A fence must keep fingers and loose leads off 100 V parts between two plates 80 mm apart. Two alike, turned half round, enclose them; design one, 40 a year. Datum: body centre on the lower plate, x to the nose.

- Live parts reach y = ±81 near the centre and ±42 beyond x = 110, and end at x = 271; a current sensor among them reaches x = 275. Outside, a status unit 18 mm high stands on the lower plate from x = 280. Cable lugs end 132 mm out along the 45 degree arm axes.
- Ribs stand 46 mm either side of each arm axis, from 124 mm out.
- At each arm, 12 mm leads with lugs 18 mm wide pass 51 mm up on the axis, and 35 mm up, 32 mm toward the nose.
- M4 threads in the lower plate: (20, ±113) and (210, ±52).
- Made-up 3 mm leads cross near the top at x = 195 and 257.

The contactor and fuses inside get warm. No mechanical load but a hand.

The outline has to dodge ribs and follow the lugs, and 40 a year can't pay for a mould. Printed PA12 insulates, is tough, and takes any outline.

The wall is 2 mm thick and 79.5 mm high, which leaves 0.5 mm under the upper plate. Toward the nose the fence is 90 mm wide outside, and it ends at x = 278. At each arm it steps out to a flat face 140 mm from the centre and 88 mm wide, 2 mm clear of each rib. At the centre it is open and stops 0.25 mm short, so two covers meet with 0.5 mm between them.

The arm leads pass through 20 mm holes, wide enough for their 18 mm lugs. The thin leads already have their plugs, so they drop into 4 mm notches open at the top. Six slots a side, 3 mm wide, let warm air out and keep fingers from entering. Four ears, 4.5 mm thick, take the M4 screws.

The part in CadQuery (millimetres):

```python
"""Bus cover."""

import math
import cadquery as cq

HEADING = -45
GAP = 80
PLATE_CORNER = 4
INLET_X = 257
CONTACTOR_PITCH = 124
BUS_T = 4
BUS_Z = (-15, 5)
EAR_T = 4.5
COVER_W, COVER_END, COVER_SIDE, COVER_BAY, COVER_WALL, COVER_GAP = 90, 278, 106, (140, 44), 2, 0.5
COVER_EAR, COVER_EARS, COVER_HOLE, COVER_VENTS, COVER_NOTCH, NOTCH_Z = 7, ((20, 113), (210, 52)), 20, range(120, 181, 12), 4, 22
CONTACTOR_X = INLET_X - CONTACTOR_PITCH / 2
CLEAR = {3: 3.4, 4: 4.5, 5: 5.5, 6: 6.6, 8: 9}
BOTH = (-1, 1)


def polar(radius, angle):
    return radius * math.cos(math.radians(angle)), radius * math.sin(math.radians(angle))


def on_arm(k, x, y):
    """A point given along and across arm k, in the body's frame."""
    (ax, ay), (bx, by) = polar(x, 90 * k - HEADING), polar(y, 90 * k - HEADING + 90)
    return ax + bx, ay + by


COVER_SCREWS = [(x, s * y) for x, y in COVER_EARS for s in BOTH]

CABLE_LUG_BARREL = 12.5
MINUS_ACROSS = -32  # where a minus lead leaves the cover, from its arm's axis


def barrel_z(barrel):
    return barrel / 2 + 0.1


PLUS_LEAD_Z, MINUS_LEAD_Z = BUS_Z[1] + barrel_z(CABLE_LUG_BARREL), BUS_Z[0] + BUS_T + barrel_z(CABLE_LUG_BARREL)


def make_bus_cover():
    """A fence from plate to plate round one half of the live parts; the made-up leads pass its holes and notches."""
    high, (bay, half), side = GAP - COVER_GAP, COVER_BAY, COVER_W / 2
    root = math.sqrt(2)
    edge = [(COVER_END, side), (side + root * half, side), on_arm(0, bay, -half), on_arm(0, bay, half), (COVER_SIDE - root * half, COVER_SIDE), (-COVER_W, COVER_SIDE)]
    outline = [cq.Vector(x, -y, 0) for x, y in edge[::-1]] + [cq.Vector(x, y, 0) for x, y in edge]
    room = cq.Wire.makePolygon(outline, close=True)
    room = room.fillet2D(PLATE_CORNER, room.Vertices())

    ears = (
        cq.Workplane("XY")
        .pushPoints([(x, s * (y - COVER_EAR / 2)) for x, y in COVER_EARS for s in BOTH])
        .slot2D(3 * COVER_EAR, 2 * COVER_EAR, 90)
        .extrude(EAR_T)
    )
    inside = cq.Workplane("XY").add(room).toPending().offset2D(-COVER_WALL).extrude(high)
    other_half = (
        cq.Workplane("YZ", origin=(COVER_GAP / 2, 0, 0))
        .rect(3 * COVER_SIDE, 3 * GAP)
        .extrude(-(COVER_W + 1))
    )
    cover = (
        cq.Workplane("XY").add(room).toPending().extrude(high)
        .union(ears)
        .cut(inside)
        .cut(other_half)
    )

    slots = (
        cq.Workplane("XZ")
        .pushPoints([(x, GAP / 2) for x in COVER_VENTS])
        .slot2D(GAP - 30, 3, 90)
        .pushPoints([(CONTACTOR_X, GAP), (INLET_X, GAP)])
        .slot2D(GAP - 2 * NOTCH_Z + COVER_NOTCH, COVER_NOTCH, 90)
        .extrude(side + 1, both=True)
    )
    screws = cq.Workplane("XY").pushPoints(COVER_SCREWS).circle(CLEAR[4] / 2).extrude(EAR_T)
    cover = cover.cut(slots).cut(screws)

    for k, s in ((0, 1), (3, -1)):
        bay_wall = cq.Plane(
            origin=(*on_arm(k, bay, 0), GAP / 2),
            xDir=(*on_arm(k, 0, 1), 0),
            normal=(*on_arm(k, 1, 0), 0),
        )
        leads = (
            cq.Workplane(bay_wall)
            .pushPoints([(0, PLUS_LEAD_Z), (s * MINUS_ACROSS, MINUS_LEAD_Z)])
            .circle(COVER_HOLE / 2)
            .extrude(-COVER_WALL)
        )
        cover = cover.cut(leads)
    return cover


result = make_bus_cover()
```
